On a teaching rover's deck a small computer sits on a square base plate. This cover shuts it in from above and from all four sides. Datum: the middle of the plate's underside, x to the rear, z up, in mm.

- The plate is 111.4 square with 4 mm corners, and 2 thick. M3 screws come up through it at (±50.5, ±50.5) and stand 4 out of its top.
- The computer's ports face forward at x −55.5. They fill y −26 to 26.3 and z 11.6 to 27.1, and plugs must go in from outside.
- Its leads rise to z 31.
- It gives off 6 W without a fan. Air enters through slots in the plate.
- Soil crumbs fall from above. Students plug and unplug all day, and technicians open the box now and then.
- 150 a year, with no budget for a mould.

A deep box with bosses, a window and vents would suit a mould, but the budget rules one out. So it is printed in PA12 powder, lid down.

Outside it is 116 square and 36 high with 2 mm walls. The plate slips into the open side with 0.3 all round, and the lid's inside at z 34 clears the leads by 3.

Four corner bosses stop at z 2 and rest on the plate. Each has a 4 mm hole, 7 deep, for a melted-in M3 insert, because threads cut in nylon wear out when a box is opened again and again.

The port window is 55 × 18 and clears the ports by 0.9 mm at its top edge and by at least 0.6 mm at its rounded corners. Nine upright slots of 18 × 3 in the rear wall let the warm air out, about 470 mm² in all, and the lid stays closed to crumbs.

The lid carries a raised disc, 86 across and 1.2 high, hollowed from below so that the wall stays at 2.

The part in CadQuery (millimetres):

```python
"""Box cover."""

import math
import cadquery as cq

SIDES = (-1, 1)


def both_sides(points):
    return [(x, side * y) for x, y in points for side in SIDES]


def corners(x, y):
    return both_sides([(-x, y), (x, y)])


SHEET = 2
BOX_SIZE = 116
BOX_H = 36
BOX_WALL = 2
BOX_CORNER = 6
BOX_DISC, BOX_DISC_H = 86, 1.2
BOX_SCREWS, BOX_BOSS = corners(50.5, 50.5), 9
PORT_WINDOW, PORT_Z = (55, 18), 19
VENTS, VENT_PITCH = 9, 7


cover = (
    cq.Workplane("XY")
    .rect(BOX_SIZE, BOX_SIZE)
    .extrude(BOX_H)
    .edges("|Z")
    .fillet(BOX_CORNER)
    .faces(">Z")
    .edges()
    .fillet(2.5)
    .union(cq.Workplane("XY", origin=(0, 0, BOX_H)).circle(BOX_DISC / 2).extrude(BOX_DISC_H))
    .faces(">Z")
    .edges()
    .chamfer(0.8)
)

cavity = (
    cq.Workplane("XY")
    .rect(BOX_SIZE - 2 * BOX_WALL, BOX_SIZE - 2 * BOX_WALL)
    .extrude(BOX_H - BOX_WALL)
    .edges("|Z")
    .fillet(BOX_CORNER - BOX_WALL)
)
disc_cavity = (
    cq.Workplane("XY", origin=(0, 0, BOX_H - BOX_WALL))
    .circle(BOX_DISC / 2 - BOX_WALL)
    .extrude(BOX_DISC_H)
)

bosses = (
    cq.Workplane("XY", origin=(0, 0, SHEET))
    .pushPoints([(x + math.copysign(1, x), y + math.copysign(1, y)) for x, y in BOX_SCREWS])
    .rect(BOX_BOSS + 1, BOX_BOSS + 1)
    .extrude(BOX_H - SHEET - 1)
    .edges("|Z")
    .fillet(4)
)
# M3 heat-set inserts
inserts = cq.Workplane("XY", origin=(0, 0, SHEET)).pushPoints(BOX_SCREWS).circle(4 / 2).extrude(7)

port = (
    cq.Workplane("YZ", origin=(-BOX_SIZE / 2, 0, PORT_Z))
    .rect(*PORT_WINDOW)
    .extrude(BOX_WALL)
    .edges("|X")
    .fillet(2)
)
vents = (
    cq.Workplane("YZ", origin=(BOX_SIZE / 2, 0, BOX_H / 2 + 2))
    .rarray(VENT_PITCH, 1, VENTS, 1)
    .slot2D(18, 3, 90)
    .extrude(-BOX_WALL)
)

result = cover.cut(cavity).cut(disc_cavity).union(bosses).cut(inserts).cut(port).cut(vents)
```
